- A robot's black front visor has a status light. This part fills the light's window and turns separate lamps into one even bar.
- Datum: centre of the window on the visor's outer face; x across, y inward.
- Window: 110.2 × 7.2 mm with fully rounded ends, through a wall 3 mm thick. The face leans back by about 15° and curves back by about 2 mm at the window's ends.
- The lamp board's face is square to y, at about y = 15. Its lamps lie in a row behind the window.
- The part is put in from the front and must not fall out or let splash past.
- It meets knocks from trolleys and daily wiping with cleaning agents.
- Needed: 1,500 a year.

Single lamps must not show as dots, so the part scatters light and keeps its distance from them. It is moulded in opal polycarbonate, which also takes knocks.

The shape is a trough, open toward the lamps. Its front is 1.8 mm thick and follows the visor's lean and curve, standing 0.3 mm proud. The side walls are about 1.5 mm, so the piece cools evenly and passes enough light.

It is about 7 mm deep and ends 8 mm in front of the board, which gives the light room to spread. The outline is 110 × 7 mm, a close fit in the window for gluing all round. That joint is also the seal. The sides narrow toward the front by 0.6°, so the trough leaves its mould.

CAD program (FreeCAD, mm):

```python
"""Light guide. An opal trough in front of the light board.

Drawn in its place on the robot, with y inward and z up: the brief's datum lies at about (0, -544.8, 545).
HULL describes the robot's body, whose nose is the visor's outer face.
"""

import math
import FreeCAD as App
import Part
from FreeCAD import Vector

RIB_TAPER = math.tan(math.radians(0.6))
TOP_TILT, TOP_Z, SHOULDER_H = 3.2, 634, 27  # the top rises toward the rear
HULL = [
    (30, 0, -634, 240, 260, 2.2, -458, 264, 213, 62),
    (157, 0, -627, 236, 259, 2.2, -454, 264, 213, 62),
    (275, 0, -610, 232, 254, 2.3, -446, 259, 213, 62),
    (400, 0.6, -583, 232, 243, 2.5, -436, 247, 210, 64),
    (490, 1.6, -563, 240, 232, 2.65, -416, 235, 205, 69),
    (558, 2.6, -548, 260, 221, 2.8, -368, 222, 199, 74),
    (TOP_Z - SHOULDER_H, TOP_TILT, -536, 295, 211, 2.95, -275, 211, 193, 78),
]
BAR_Z, BAR_L, BAR_H = 545, 110, 7
LIGHT_Y = -530


def tapered(stations):
    """A solid through copies of an outline, each (place along the axis, growth)."""
    return Part.makeLoft([light_window(y, grow) for y, grow in stations], True, True)


def drafted(start, end, grow, slope):
    """A prism that narrows from start to end, so that it leaves its mould."""
    return tapered(sorted([(start, grow), (end, grow - slope * abs(end - start))]))


def bezier(poles):
    curve = Part.BezierCurve()
    curve.setPoles(poles)
    return curve.toShape()


def hull_section(row, inset):
    """One plan section: the nose curve, two flat sides that meet it in a soft crease, and the tail."""
    z, tilt, nose, depth, wide, full, crease, half, tail, tail_r = row
    centre, depth, wide = nose + depth, depth - inset, wide - inset
    last = math.acos(((centre - crease) / depth) ** (full / 2))
    fine = []
    for k in range(401):
        a = last * k / 400
        fine.append(Vector(wide * math.sin(a) ** (2 / full), centre - depth * math.cos(a) ** (2 / full), 0))
    run = [0]
    for a, b in zip(fine, fine[1:]):
        run.append(run[-1] + (b - a).Length)
    front = [fine[0]]
    for k in range(1, 7):
        s = run[-1] * k / 7
        i = max(n for n in range(400) if run[n] <= s)
        front.append(fine[i] + (fine[i + 1] - fine[i]) * ((s - run[i]) / (run[i + 1] - run[i])))
    front.append(fine[-1])

    side, radius = half - inset, tail_r - inset
    corner = Vector(half - tail_r, tail - tail_r, 0)
    bend = [corner + Vector(u, v, 0) * radius for u, v in ((1, 0), (1, 0.55), (0.55, 1), (0, 1))]
    flat = [front[-1], Vector(side, crease + 130, 0), Vector(side, -100, 0), bend[0]]

    def place(points, hand):
        slope = math.tan(math.radians(tilt))
        return [Vector(hand * p.x, p.y, z + p.y * slope) for p in points]

    curve = Part.BSplineCurve()
    curve.interpolate(Points=place(front[:0:-1], -1) + place(front, 1), Parameters=[float(k) for k in range(15)])
    return Part.Wire([
        curve.toShape(),
        bezier(place(flat, 1)),
        bezier(place(bend, 1)),
        Part.makeLine(place(bend, 1)[-1], place(bend, -1)[-1]),
        bezier(place(bend[::-1], -1)),
        bezier(place(flat[::-1], -1)),
    ])


def flanks(inset=0):
    """The body up to the shoulder's crease, moved in by inset."""
    return Part.makeLoft([hull_section(row, inset) for row in HULL], True, False, False, 8)


def light_window(y, grow):
    x, radius = (BAR_L - BAR_H) / 2, BAR_H / 2 + grow

    def point(cx, angle):
        a = math.radians(angle)
        return Vector(cx + radius * math.cos(a), y, BAR_Z + radius * math.sin(a))

    def arc(cx, start):
        return Part.Arc(point(cx, start), point(cx, start + 45), point(cx, start + 90)).toShape()

    return Part.Wire([
        arc(-x, 180),
        Part.makeLine(point(-x, 270), point(x, 270)),
        arc(x, 270),
        arc(x, 0),
        Part.makeLine(point(x, 90), point(-x, 90)),
        arc(-x, 90),
    ])


guide = drafted(LIGHT_Y - 8, -570, grow=0.05, slope=RIB_TAPER)
guide = guide.common(flanks(-0.3))
guide = guide.cut(flanks(1.5).common(tapered([(-570, -2), (LIGHT_Y, -1.3)])))

result = guide
Part.show(result)
```
